This part holds a sealed battery on a boat's deck. A rubber pad is glued beneath it. Positions are from the centre of the floor, x lengthwise.

- Battery: base 260 x 173 mm, 25 kg; stands flat on its whole base and lifts straight out.
- Six deck screws at x = 0 and ±107, y = ±60 mm: 4 mm shank, 8 mm countersunk head of 90°. They must not touch the case.
- Webbing strap, 25 to 38 mm wide and 2 mm thick, pulls up at the middle of each long side, with up to 400 N on one side.
- The case may push any side with 400 N.
- Room: 305 x 205 x 40 mm. Mass: under 0.8 kg.
- Salt spray; gloss blue.
- Shop limits: inside bends of 3 mm or more; openings within a face at least 8 mm from a bend line; no forming tools.
- 2,000 a year.

The screw heads set the sheet. An 8 mm head needs a seat about 2 mm deep, so I use 3 mm aluminium 5052-H32: an 8.6 mm countersink sinks the head 0.3 mm and leaves a 1.2 mm land. The tray weighs about 0.63 kg before coating.

It is one laser-cut blank, folded, welded at the corners and powder coated. The flat between the 3 mm bends is 262.6 x 173 mm, so a centred case stands flat between them, with no spare width. That makes the outside 274.6 x 185 mm.

Each long wall has a 42 x 9 mm slot for the strap. It starts 5 mm above the bend, about 8.25 mm from the bend line. The 37 mm height leaves 17 mm of wall above it, which sees 400 x 42 / 4 / (3 x 17² / 6) = 29 MPa, far below yield.

The end walls lap the long walls, so the seams can be welded from outside. Round-ended reliefs keep the bends apart at the corners.

CAD program (FreeCAD, mm):

```python
"""Tray."""

import math

import FreeCAD as App
import Part
from FreeCAD import Vector

LENGTH, HEIGHT = 274.6, 37
FLOOR_W = 173
SHEET = 3                 # 3.2 with the powder coat
BEND_R = 3                # inside; the brake needs one thickness in 5052-H32
RELIEF = 1.5              # width of a bend relief and its reach past the bend
EAR_DROP = 2.5            # an end wall's corner covers the side bend, and ends the seam in a bump
SLOT_L, SLOT_W = 42, 9    # 25 webbing lies flat, 38 passes
SLOT_Z = 15.5
HOLE_D, SINK_D = 5, 8.6   # DIN 74-A4 seat: the 8 mm head of a 4 mm countersunk screw lies 0.25 below the coated floor
SINK_ANGLE = 90
HOLE_PITCH, ROW_PITCH = 107, 120
OUTER_R = BEND_R + SHEET
WIDTH = FLOOR_W + 2 * OUTER_R
FLOOR_L = LENGTH - 2 * OUTER_R  # the flat between the bends
WALL_H = HEIGHT - OUTER_R       # the flat above them
SIDE_L = LENGTH - 2 * SHEET
END_BEND_L = FLOOR_W - 2 * RELIEF
HOLES = [(i * HOLE_PITCH, j * ROW_PITCH / 2) for j in (-1, 1) for i in (-1, 0, 1)]


def line(*points):
    return Part.makePolygon([Vector(*p) for p in points]).Edges


def arc(start, middle, end):
    return [Part.Arc(Vector(*start), Vector(*middle), Vector(*end)).toShape()]


def face(edges):
    return Part.Face(Part.Wire(edges))


# Floor, with the round ends of four reliefs and six countersunk holes
x, y = FLOOR_L / 2, FLOOR_W / 2
y_in = END_BEND_L / 2
x_arc = x - RELIEF / 2
edges = []
for s in (1, -1):
    edges += line((-s * x_arc, -s * y, 0), (s * x_arc, -s * y, 0))
    edges += arc((s * x_arc, -s * y, 0),
                 (s * (x - RELIEF), -s * (y - RELIEF / 2), 0),
                 (s * x_arc, -s * y_in, 0))
    edges += line((s * x_arc, -s * y_in, 0), (s * x, -s * y_in, 0),
                  (s * x, s * y_in, 0), (s * x_arc, s * y_in, 0))
    edges += arc((s * x_arc, s * y_in, 0),
                 (s * (x - RELIEF), s * (y - RELIEF / 2), 0),
                 (s * x_arc, s * y, 0))
floor = face(edges).extrude(Vector(0, 0, SHEET))

sink_depth = (SINK_D - HOLE_D) / 2 / math.tan(math.radians(SINK_ANGLE / 2))
for hx, hy in HOLES:
    floor = floor.cut(Part.makeCylinder(HOLE_D / 2, SHEET, Vector(hx, hy, 0)))
    floor = floor.cut(Part.makeCone(HOLE_D / 2, SINK_D / 2, sink_depth, Vector(hx, hy, SHEET - sink_depth)))

# Side and end bends
side_bend = face(line((-SIDE_L / 2, y, 0), (SIDE_L / 2, y, 0), (SIDE_L / 2, y, SHEET),
                      (-SIDE_L / 2, y, SHEET), (-SIDE_L / 2, y, 0)))
side_bend = side_bend.revolve(Vector(0, y, OUTER_R), Vector(1, 0, 0), 90)
end_bend = face(line((x, -y_in, 0), (x, y_in, 0), (x, y_in, SHEET),
                     (x, -y_in, SHEET), (x, -y_in, 0)))
end_bend = end_bend.revolve(Vector(x, 0, OUTER_R), Vector(0, -1, 0), 90)

# Side walls, each with a strap slot
y_wall = WIDTH / 2 - SHEET
side_wall = Part.makeBox(SIDE_L, SHEET, WALL_H, Vector(-SIDE_L / 2, y_wall, OUTER_R))
slot_r = SLOT_W / 2
slot_x = SLOT_L / 2 - slot_r
edges = []
for s in (1, -1):
    edges += line((-s * slot_x, y_wall, SLOT_Z - s * slot_r), (s * slot_x, y_wall, SLOT_Z - s * slot_r))
    edges += arc((s * slot_x, y_wall, SLOT_Z - s * slot_r),
                 (s * SLOT_L / 2, y_wall, SLOT_Z),
                 (s * slot_x, y_wall, SLOT_Z + s * slot_r))
side_wall = side_wall.cut(face(edges).extrude(Vector(0, SHEET, 0)))

# End walls lap the side walls, TIG welded and dressed flush; the filler in the reliefs is left out
x_wall = LENGTH / 2 - SHEET
z_ear = OUTER_R - EAR_DROP
z_arc = OUTER_R + RELIEF / 2
edges = line((x_wall, -y_in, z_arc), (x_wall, -y_in, OUTER_R),
             (x_wall, y_in, OUTER_R), (x_wall, y_in, z_arc))
edges += arc((x_wall, y_in, z_arc),
             (x_wall, y - RELIEF / 2, OUTER_R + RELIEF),
             (x_wall, y, z_arc))
edges += line((x_wall, y, z_arc), (x_wall, y, z_ear),
              (x_wall, WIDTH / 2, z_ear), (x_wall, WIDTH / 2, HEIGHT),
              (x_wall, -WIDTH / 2, HEIGHT), (x_wall, -WIDTH / 2, z_ear),
              (x_wall, -y, z_ear), (x_wall, -y, z_arc))
edges += arc((x_wall, -y, z_arc),
             (x_wall, -(y - RELIEF / 2), OUTER_R + RELIEF),
             (x_wall, -y_in, z_arc))
end_wall = face(edges).extrude(Vector(SHEET, 0, 0))

sides = [side_bend, side_wall]
sides += [s.mirror(Vector(0, 0, 0), Vector(0, 1, 0)) for s in sides]
ends = [end_bend, end_wall]
ends += [s.mirror(Vector(0, 0, 0), Vector(1, 0, 0)) for s in ends]

result = floor.multiFuse(sides + ends).removeSplitter()
Part.show(result)
```
